- Fixed part of an outrunner motor on a drone's arm. It carries the stator and both shaft bearings. Heights count from the arm's upper face.
- Arm: 8 mm thick, four M4 screws from below on a 30 mm circle, at 45° to the arm.
- Stator: bore 16 mm, 20 mm long, its core starting at 9.5 mm. Its coils hang down to 6.5 mm.
- Bearings: two, 6 x 13 x 5 mm. Below the lower one, a washer and screw head on the shaft need 2.7 mm of height.
- The turning bell is 49.5 mm across; its ring starts at 8.5 mm, and its cap lies above 31.5 mm.
- Three 3.4 mm leads leave toward the drone's centre.
- Loads: 50 N of thrust upward, 1.19 N m of torque.
- Cooling air must get in under the bell.
- 1,800 a year.

Stator and bearings must share one axis, or the thin air gap closes on one side. So flange, stator seat and bearing seats are one piece, turned from aluminium bar, which also carries heat from the stator to the cooling air.

The tube is 16 mm outside, less a thin gap for the bond, with a 19 mm shoulder at 9.5 mm on which the core rests. Each bearing seat ends at a shoulder, around an 11.5 mm bore. The lower bearing starts at 4.5 mm, which leaves room for washer and screw head. The upper one ends at 27.7 mm, under the cap. This wide spacing steadies the bell.

The flange is 6 mm thick: 1.5 diameters of M4 thread, and still 0.5 mm under the coils. It is 47 mm across, and its lower edge tapers to 40. The mill then taps the holes and opens three windows to save weight and a 13 mm notch for the leads. The 8.5 mm legs between them hold the screws. The arm covers the windows from below, so cooling air enters through the notch and the 2.5 mm gap under the bell.

The part in FreeCAD (millimetres):

```python
"""Motor base."""

import math
import FreeCAD as App
import Part
from FreeCAD import Vector

MOTOR_PCD = 30
BASE_D, BASE_FOOT_D, BASE_H, BASE_CONE_H = 47, 40, 6, 3
BASE_WINDOW_R, BASE_LEG_W, LEAD_NOTCH_W = (11.5, 19.5), 8.5, 13
TUBE_D, TUBE_SHOULDER_D, TUBE_BORE, TUBE_MOUTH_D = 16, 19, 11.5, 13.6
BEARING_D = 13
BEARING_W = 5
BEARING_Z = (4.5, 22.7)
TUBE_TOP = BEARING_Z[1] + BEARING_W
STATOR_Z = 9.5
BOND = 0.03
LIGHT_PRESS = 0.015
LEAD_IN = 0.3


def polar(radius, angle, across=0):
    """The point at that radius and angle, moved to the left of its ray by across."""
    c, s = math.cos(math.radians(angle)), math.sin(math.radians(angle))
    return Vector(radius * c - across * s, radius * s + across * c, 0)


MOTOR_HOLES = [polar(MOTOR_PCD / 2, a) for a in (45, 135, 225, 315)]


def turned(points):
    """A lathe section (radius, z), revolved about z."""
    section = Part.makePolygon([Vector(r, 0, z) for r, z in points + points[:1]])
    return Part.Face(section).revolve(Vector(0, 0, 0), Vector(0, 0, 1), 360)


def rounded(prism, corner_r):
    """The prism with its upright edges rounded."""
    upright = [e for e in prism.Edges if abs(e.Vertexes[0].Z - e.Vertexes[-1].Z) > 1e-3]
    return prism.makeFillet(corner_r, upright)


def spoke_window(radii, spoke_w, corner_r, height):
    """The opening toward +x between the spokes at -45 and 45 degrees."""
    inner, outer = [math.sqrt(r ** 2 - (spoke_w / 2) ** 2) for r in radii]
    a, b = polar(inner, -45, spoke_w / 2), polar(outer, -45, spoke_w / 2)
    c, d = polar(outer, 45, -spoke_w / 2), polar(inner, 45, -spoke_w / 2)
    outline = Part.Wire([
        Part.LineSegment(a, b).toShape(),
        Part.Arc(b, Vector(radii[1], 0, 0), c).toShape(),
        Part.LineSegment(c, d).toShape(),
        Part.Arc(d, Vector(radii[0], 0, 0), a).toShape(),
    ])
    return rounded(Part.Face(outline).extrude(Vector(0, 0, height)), corner_r)


def base_section():
    """The motor base's outside from its underside up, and its bore from the top down."""
    r, c = (BEARING_D - LIGHT_PRESS) / 2, LEAD_IN
    outside = [(BASE_FOOT_D / 2, 0), (BASE_D / 2, BASE_CONE_H), (BASE_D / 2, BASE_H), (TUBE_SHOULDER_D / 2, BASE_H), (TUBE_SHOULDER_D / 2, STATOR_Z),
               (TUBE_D / 2 - BOND, STATOR_Z), (TUBE_D / 2 - BOND, TUBE_TOP - c), (TUBE_D / 2 - BOND - c, TUBE_TOP)]
    bore = [(r + c, TUBE_TOP), (r, TUBE_TOP - c), (r, BEARING_Z[1]), (TUBE_BORE / 2, BEARING_Z[1]), (TUBE_BORE / 2, BEARING_Z[0] + BEARING_W),
            (r, BEARING_Z[0] + BEARING_W), (r, BEARING_Z[0]), (TUBE_MOUTH_D / 2, BEARING_Z[0] - c), (TUBE_MOUTH_D / 2, 0)]
    return outside, bore


def base_openings():
    """Three windows that save weight, and toward -x, the drone's centre, the notch for the leads."""
    window = spoke_window(BASE_WINDOW_R, BASE_LEG_W, 2.5, BASE_H)
    windows = [window.rotated(Vector(0, 0, 0), Vector(0, 0, 1), a) for a in (-90, 0, 90)]
    notch = Part.makeBox(BASE_D / 2, LEAD_NOTCH_W, BASE_H,
                         Vector(-BASE_WINDOW_R[0] - BASE_D / 2, -LEAD_NOTCH_W / 2, 0))
    return windows + [rounded(notch, 4)]


outside, bore = base_section()
base = turned(outside + bore)
holes = [Part.makeCylinder(4 / 2, BASE_H, p) for p in MOTOR_HOLES]
base = base.cut(base_openings() + holes)

result = base
Part.show(result)
```
